Background: in a robot joint's reducer, this turning ring links the output gear to the crossed roller bearing. Depths run from the face on which the gear seats, toward the motor.

1. The gear's spigot, 38 mm across and 2.8 mm long, enters the ring and centres the gear. A 38 x 0.6 mm O-ring sits at the spigot's root and must be squeezed as it goes in.
2. Twelve M3 screws on a 44 mm circle, 30 degrees apart, pull on this ring. They pass on 54 N m and 74 N m of tilt.
3. Crossed rollers, 4 mm in diameter, run on a 50 mm circle at 10.3 mm depth, with up to 0.66 kN each. The ring outside them has a 51 mm bore.
4. A seal for a 49 mm surface has its sprung lip at 4.6 mm.
5. A flexing tube inside measures up to 36 mm across; its thin disc lies at 15.1 mm.
6. Output speed up to 74 rpm, in grease. We need 3,000 a year.

The rollers and the seal's lip both need a hard ground surface, while the twelve threads need tough steel. One ring of 100Cr6, turned from tube, serves both: the hardening covers only the rollers' track and the lip's zone.

The outside is 49 mm, as the seal asks, which leaves a 1 mm gap to the outer ring. The rollers run in a 90 degree V with a relief at its point. Threads are 5 mm deep in holes drilled 7 mm, so they end short of the V.

The bore is 36.5 mm, clear of the flexing tube, and the 14.3 mm width leaves 0.8 mm to the thin disc. At the gear's end the bore opens to 38 mm for 3 mm. Its first 1.6 mm is a 20 degree taper with a rounded edge, which leads the O-ring in and squeezes it without cutting. The ground pilot behind the taper centres the spigot.

The part in build123d (millimetres):

```python
"""Inner ring. z = 0 is the face toward the thin disc. The gear seats at z = 14.3, from which the brief's depths run down."""

import math
from build123d import *

EDGE = 0.3
LEAD_IN = 0.5
HOLE_EDGE = 0.2
DRILL_POINT = 140
RELIEF_W = 0.9  # grinding reliefs
RELIEF_DEPTH = 0.2
THREAD = 3
THREAD_PITCH = 0.5
TAP_DRILL = THREAD - THREAD_PITCH
OUTPUT_PCD = 44
OUTPUT_HOLES = 12
OUTPUT_ANGLE = 180 / OUTPUT_HOLES
THREAD_DEPTH = 5
TAP_DRILL_DEPTH = 7
GLAND_L = 1.6  # taper in the inner ring's mouth that leads the spigot's O-ring in and squeezes it by 20 %
GLAND_ANGLE = 20  # ISO 3601-2 lead-in
GLAND_EDGE_R = 0.3
GLAND_W = GLAND_L * math.tan(math.radians(GLAND_ANGLE))
COVER_A_FLOOR = 4
RIM_T = 2.4
OUTER_W = 14.1
INNER_D = 49
INNER_W = 14.3
INNER_PROUD = 1
INNER_BORE = 36.5
SPIGOT_D = 38
SPIGOT_SEAT = 3
TRACK_PCD = 50
TRACK_Z = 4.8  # from the outer ring's face toward the motor
ROLLER_D = 4
TRACK_HALF = ROLLER_D / math.sqrt(2)  # from the rollers' circle to the point of each V
COVER_A_X = 12
FLEX_X = COVER_A_X + COVER_A_FLOOR
OUTER_X = FLEX_X + RIM_T
TRACK_X = OUTER_X + TRACK_Z
SPLINE_X = OUTER_X + OUTER_W + INNER_PROUD
INNER_X = SPLINE_X - INNER_W


def chamfered(*corners):
    """An outline of (r, z) points from corners (r, z) or (r, z, chamfer)."""
    points = []
    for before, corner, after in zip(corners[-1:] + corners[:-1], corners, corners[1:] + corners[:1]):
        here = Vector(corner[:2])
        if len(corner) == 2:
            points.append(corner)
        else:
            points += [tuple(here + (Vector(other[:2]) - here).normalized() * corner[2])[:2] for other in (before, after)]
    return points


def track_outline(land_r, z):
    """The V track from a ring's land to its relief and back, toward +z."""
    out = math.copysign(1, land_r - TRACK_PCD / 2)
    point = TRACK_PCD / 2 + out * TRACK_HALF
    mouth, neck = abs(point - land_r), RELIEF_W / 2
    half = [(land_r, mouth), (point - out * neck, neck), (point + out * RELIEF_DEPTH, neck)]
    return [(r, z - h) for r, h in half] + [(r, z + h) for r, h in half[::-1]]


def blind_hole(d, depth, drill_d, drill_depth):
    """A tapped or reamed hole from z = 0 down, with its chamfer, the drilled length under it and the drill's point."""
    r, core = d / 2, drill_d / 2
    point = core / math.tan(math.radians(DRILL_POINT / 2))
    with BuildPart() as hole:
        with BuildSketch(Plane.XZ):
            Polygon((0, 0), (r + HOLE_EDGE, 0), (r, -HOLE_EDGE), (r, -depth), (core, -depth), (core, -drill_depth), (0, -drill_depth - point), align=None)
        revolve(axis=Axis.Z)
    return hole.part


def tapped_hole():
    return blind_hole(THREAD, THREAD_DEPTH, TAP_DRILL, TAP_DRILL_DEPTH)


outside, bore, seat = INNER_D / 2, INNER_BORE / 2, INNER_W - SPIGOT_SEAT
mouth = (SPIGOT_D / 2 + GLAND_W, INNER_W)
with BuildPart() as ring:
    with BuildSketch(Plane.XZ) as section:
        Polygon(*chamfered(
            (bore, 0, LEAD_IN), (outside, 0, EDGE), *track_outline(outside, TRACK_X - INNER_X), (outside, INNER_W, LEAD_IN),
            mouth, (SPIGOT_D / 2, INNER_W - GLAND_L), (SPIGOT_D / 2, seat), (bore, seat)), align=None)
        fillet(section.vertices().sort_by_distance(mouth)[0], GLAND_EDGE_R)
    revolve(axis=Axis.Z)
    with Locations((0, 0, INNER_W)):
        with PolarLocations(OUTPUT_PCD / 2, OUTPUT_HOLES, OUTPUT_ANGLE):
            add(tapped_hole(), mode=Mode.SUBTRACT)

result = ring.part
```
